Design the drive axle of a small cutting tractor, turning at up to 5 rpm. Positions run from the machine's centre plane, left positive.

- 6000 bearings (10 × 26 × 8 mm) at 20.5 to 28.5 on both sides; their outer rings slide in the case. Lip seals for a 10 mm shaft at 29 to 32.
- A loose worm wheel, bore 12, from 7 to 20.35. It needs a thrust stop on its right, with 0.3 mm total float.
- A clutch sleeve, bore 12, from −13 to 2.2, sliding 4.1 mm right on a 4 × 4 × 12 key centred at −7. Recesses 20 mm across leave room for the stop between sleeve and wheel.
- Wheel hubs, bore 8, from 36 to 44.5 on both sides, each with a 2 × 2 × 6 key centred at 40.2, a washer and an M3 screw.

A wedged wheel can put in 10 N m. We need 1,500 a year.

Every neighbour is round and on one axis, so I turn the axle from C45, mill the three key seats afterwards and grind the two bearing journals last. Their k5 fit allows only 6 µm, from 10.001 to 10.007 mm, which turning alone doesn't hold reliably.

A 15 mm collar from 3.85 to 6.85 is the thrust stop. It fits inside both recesses and leaves the wheel its float against the left bearing. The seats beside it are 11.95 mm, so wheel and sleeve run freely.

The outer rings slide, so the inner rings must grip: the journals are 10.006 mm. The seal lands outside them are 9.95 mm, and the bearings pass over them without scraping.

The ends are 7.98 mm and stop at 44.2, which is 0.3 mm inside the hub face. The washer therefore clamps the wheel, not the axle. Each end is tapped M3.

The weakest section is at a wheel key, where a 6.8 mm circle remains: 16 × 10,000 / (π × 6.8³) = 162 MPa. The M3 hole adds a few percent. C45 stands about 200 in shear.

The part in CadQuery (millimetres):

```python
"""Axle."""

import math
import cadquery as cq

COARSE = {3: 0.5, 4: 0.7, 5: 0.8, 6: 1.0, 8: 1.25}
BEARING_FIT = 0.006  # k5 journals; all outer rings slide in H7 seats, so that no press force goes through the balls
RUNNING = 0.05
WHEEL_Y = 36
AXLE_D, AXLE_END_D, AXLE_SEAT_D = 10, 8, 12  # the slow wheel turns, and the clutch sleeve slides, on the seats beside the collar
AXLE_COLLAR_D, AXLE_COLLAR_W, SLOW_WHEEL_FLOAT = 15, 3, 0.3
AXLE_BEARING = (10, 26, 8)
AXLE_BEARING_Y = 20.5
SEAL_LAND_D = 9.95
FAST_MODULE, FAST_TEETH, FAST_WORM_D = 0.6, 25, 10
SHAFT_Y = (FAST_MODULE * FAST_TEETH + FAST_WORM_D) / 2
JAW_RECESS = 3.5
FORK_Y = -8.5


def tapped(at, size, thread):
    """A tapped hole's solid, from `at` along z, with its drill point."""
    pitch = COARSE[size]
    depth = thread + 2.5 * pitch
    r = (size - pitch) / 2
    point = r * math.tan(math.radians(31))
    return (
        cq.Workplane("XZ", origin=at)
        .polyline([(0, 0), (size / 2, 0), (size / 2, thread), (r, thread), (r, depth), (0, depth + point)])
        .close()
        .revolve(360, (0, 0, 0), (0, 1, 0))
    )


def stepped(start, *steps, edge=0.4):
    """A contour from steps (diameter, end); free corners are chamfered."""
    points = []
    for k, (d, end) in enumerate(steps):
        r = d / 2
        rises = [r - steps[j][0] / 2 if 0 <= j < len(steps) else edge * 2 for j in (k - 1, k + 1)]
        first, last = (edge if rise > edge else 0 for rise in rises)
        points += [(r - first, start), (r, start + first)] if first else [(r, start)]
        points += [(r, end - last), (r - last, end)] if last else [(r, end)]
        start = end
    return points


def key_seat(key, z):
    """The seat of a DIN 6885 key (shaft_d, w, length, depth) on the +x side of a shaft along z."""
    shaft_d, w, length, depth = key
    return cq.Workplane("YZ", origin=(shaft_d / 2 - depth, 0, z)).slot2D(length, w, 90).extrude(5)


GEAR_KEY, WHEEL_KEY = (AXLE_SEAT_D, 4, 12, 2.5), (AXLE_END_D, 2, 6, 1.2)
SLOW_HUB = (-9, AXLE_BEARING_Y - SHAFT_Y - SLOW_WHEEL_FLOAT / 2)
WHEEL_HUB_W = 8.5
AXLE_END = WHEEL_Y + WHEEL_HUB_W - 0.3
JOURNAL_D, JOURNAL_END = AXLE_D + BEARING_FIT, AXLE_BEARING_Y + AXLE_BEARING[2]
COLLAR_Y = SHAFT_Y + SLOW_HUB[0] + JAW_RECESS - SLOW_WHEEL_FLOAT / 2
AXLE = stepped(
    -AXLE_END,
    (AXLE_END_D - 0.02, -WHEEL_Y),
    (SEAL_LAND_D, -JOURNAL_END),
    (JOURNAL_D, -AXLE_BEARING_Y),
    (AXLE_SEAT_D - RUNNING, COLLAR_Y - AXLE_COLLAR_W),
    (AXLE_COLLAR_D, COLLAR_Y),
    (AXLE_SEAT_D - RUNNING, AXLE_BEARING_Y),
    (JOURNAL_D, JOURNAL_END),
    (SEAL_LAND_D, WHEEL_Y),
    (AXLE_END_D - 0.02, AXLE_END),
    edge=0.3,
)
AXLE_KEYS = [(GEAR_KEY, FORK_Y + 1.5), (WHEEL_KEY, WHEEL_Y + 4.2), (WHEEL_KEY, -WHEEL_Y - 4.2)]

part = (
    cq.Workplane("XZ")
    .polyline([(0, -AXLE_END), *AXLE, (0, AXLE_END)])
    .close()
    .revolve(360, (0, 0, 0), (0, 1, 0))
)

hole = tapped((0, 0, -AXLE_END), 3, 9)
part = part.cut(hole).cut(hole.mirror("XY"))

for key, z in AXLE_KEYS:
    part = part.cut(key_seat(key, z))

result = part
```
